Two battery pods sit on either side of a controller case on the forearm. This part joins them, lets them swing to suit the arm, and carries the strap's pull, which is set by hand, from one pod to the other. The case should not feel that pull.

Sizes are in mm, laid flat from the case's centre line; z runs toward the hand from the case's far end.

- Case: grips the part in a gap of 0.85, between z 9.4 and 68.6. Pegs of 1.5 stand 16.8 to either side, at z 29, 39 and 49.
- Pods: worn at 49° to the case. Each clamps the part with three M1.6 screws, 41.8 from the centre line, at z 21, 31.5 and 42.
- A sliding link, 10 wide with a round end, comes down the centre line from the hand as far as z 55.2, and swings a little sideways.

It flexes all day in sweat. One per product, 150 a year.

A pin hinge on each side would lead the strap's pull through the case. One flexible piece from pod to pod leads it past, and bends wherever the arm asks. Rubber-coated nylon webbing stands the flexing and the sweat.

It is 1 mm thick, so the 0.85 mm gap squeezes and holds it. The blank is about 92 mm long, 4 mm past each row of clamp screws, and 59 mm wide, from z 9.5 to 68.5, to fill the case's opening.

Holes of 1.6 mm fit over the pegs and locate it; holes of 1.8 mm pass the clamp screws. A notch 21 mm wide runs in from the hand's edge to z 54.2. It clears the link's end by 1 mm and leaves 5.5 mm on each side for its swing.

Outline and holes are laser-cut in one pass, so the web needs no tool of its own.

The part in build123d (millimetres):

```python
"""Hinge web. Rubber-coated nylon webbing, in one length from pod to pod, so that the strap's pull passes the case by. Drawn as worn, with both ends bent 49 degrees toward the arm; it is cut flat."""

import math
from build123d import *

BAND_Y = 24
UNDER_T = 2.2
LINK_HALF = 5
LINK_WAY = 9.5
LINK_GUIDE_Z = 103.2
LINK_TRAVEL, LINK_BACK_TRAVEL = 28, 14
LINK_TAIL = LINK_GUIDE_Z - LINK_TRAVEL - 1
POD_AT = (20.6, 25)
POD_ANGLE = 49
POD_PLATE_Y = 0.6
WEB_T = 1
WEB_Z = (9.5, 68.5)
WEB_OUT = 24.5
WEB_BEND = 1.5
WEB_PEGS = (29, 39, 49)
WEB_PEG_X = 16.8
CLAMP_X = 20.5
CLAMP_SCREWS = (21, 31.5, 42)


def polar(r, degrees):
    return Vector(r * math.cos(math.radians(degrees)), r * math.sin(math.radians(degrees)))


def profile(plane, *corners):
    """A closed outline through corners (u, v), or (u, v, radius) where it is rounded."""
    with BuildSketch(plane, mode=Mode.PRIVATE) as sketch:
        turn = sum(a[0] * b[1] - a[1] * b[0] for a, b in zip(corners, corners[1:] + corners[:1]))
        Polygon(*[c[:2] for c in (corners if turn > 0 else corners[::-1])], align=None)
        for u, v, radius in (c for c in corners if len(c) == 3):
            fillet(sketch.vertices().sort_by_distance((u, v, 0))[0], radius)
    return sketch.sketch


def panel(plane, u0, u1, v0, v1, radius=0):
    """A rectangle, with round corners if they have a radius."""
    return profile(plane, *[(u, v, radius) if radius else (u, v) for u, v in ((u0, v0), (u1, v0), (u1, v1), (u0, v1))])


def across(y):
    """The x, z plane at y; sketches on it are extruded toward -y."""
    return Plane.XZ.offset(-y)


def level(z):
    return Plane.XY.offset(z)


def ribbon(plane, start, heading, thickness, steps):
    """The edge view of a bent strip. A step is a straight length, or (degrees to the left, radius), on its middle line."""
    at, sides = Vector(*start), ([], [])
    for step in steps:
        if isinstance(step, tuple):
            angle, radius = step
            centre = at + polar(radius, heading + math.copysign(90, angle))
            marks = [(centre - polar(radius, heading + angle * f + math.copysign(90, angle)), heading + angle * f) for f in (0, 0.5, 1)]
        else:
            marks = [(at, heading), (at + polar(step, heading), heading)]
        for edges, side in zip(sides, (90, -90)):
            points = [p + polar(thickness / 2, h + side) for p, h in marks]
            edges.append(Edge.make_three_point_arc(*points) if len(points) == 3 else Edge.make_line(*points))
        at, heading = marks[-1]
    ends = [Edge.make_line(sides[0][0] @ 0, sides[1][0] @ 0), Edge.make_line(sides[0][-1] @ 1, sides[1][-1] @ 1)]
    return plane * Face(Wire(sides[0] + sides[1] + ends))


def post(at, along, d, length, mode=Mode.ADD):
    with Locations(Plane(at, z_dir=along)):
        Cylinder(d / 2, length, align=(Align.CENTER, Align.CENTER, Align.MIN), mode=mode)


def hole(at, along, d, depth, mouth=0):
    """A hole from a point on a face; mouth is the diameter of its 90 degree lead-in or countersink."""
    post(at, along, d, depth, Mode.SUBTRACT)
    if mouth:
        with Locations(Plane(at, z_dir=along)):
            Cone(mouth / 2, d / 2, (mouth - d) / 2, align=(Align.CENTER, Align.CENTER, Align.MIN), mode=Mode.SUBTRACT)


Y = Vector(0, 1, 0)
Z = Vector(0, 0, 1)
CUT = Mode.SUBTRACT
WEB_MIDDLE, WEB_FACE = BAND_Y + UNDER_T + WEB_T / 2, POD_PLATE_Y - WEB_T / 2
WEB_KNEE = (POD_AT[1] + WEB_FACE * math.cos(math.radians(POD_ANGLE)) - WEB_MIDDLE) / math.sin(math.radians(POD_ANGLE))
WEB_KNEE_X = POD_AT[0] + WEB_KNEE * math.cos(math.radians(POD_ANGLE)) + WEB_FACE * math.sin(math.radians(POD_ANGLE))
WEB_TANGENT = (WEB_BEND + WEB_T / 2) * math.tan(math.radians(POD_ANGLE / 2))
WEB_NOTCH = LINK_TAIL - LINK_HALF - LINK_BACK_TRAVEL - 1
WEB_LEG, WEB_KNEE_STEP = WEB_OUT - WEB_KNEE, (-POD_ANGLE, WEB_BEND + WEB_T / 2)
WEB_START = Vector(-WEB_KNEE_X, 0) - polar(WEB_LEG, POD_ANGLE)
WEB_STEPS = [WEB_LEG - WEB_TANGENT, WEB_KNEE_STEP, 2 * (WEB_KNEE_X - WEB_TANGENT), WEB_KNEE_STEP, WEB_LEG - WEB_TANGENT]

with BuildPart() as piece:
    extrude(ribbon(level(WEB_Z[0]), tuple(WEB_START)[:2], POD_ANGLE, WEB_T, WEB_STEPS), WEB_Z[1] - WEB_Z[0], dir=Z)
    for side in (-1, 1):
        at, normal = WEB_START + polar(WEB_OUT - CLAMP_X, POD_ANGLE) - polar(1, POD_ANGLE + 90), polar(1, 90 + side * POD_ANGLE)
        for z in WEB_PEGS:
            hole((side * WEB_PEG_X, -1, z), Y, 1.6, 2)
        for z in CLAMP_SCREWS:
            hole((side * at.X, at.Y, z), normal, 1.8, 2)
    extrude(panel(across(1), -LINK_WAY - 1, LINK_WAY + 1, WEB_NOTCH, WEB_Z[1] + 9, LINK_HALF), 2, mode=CUT)  # room for the link's tail

result = piece.part
```
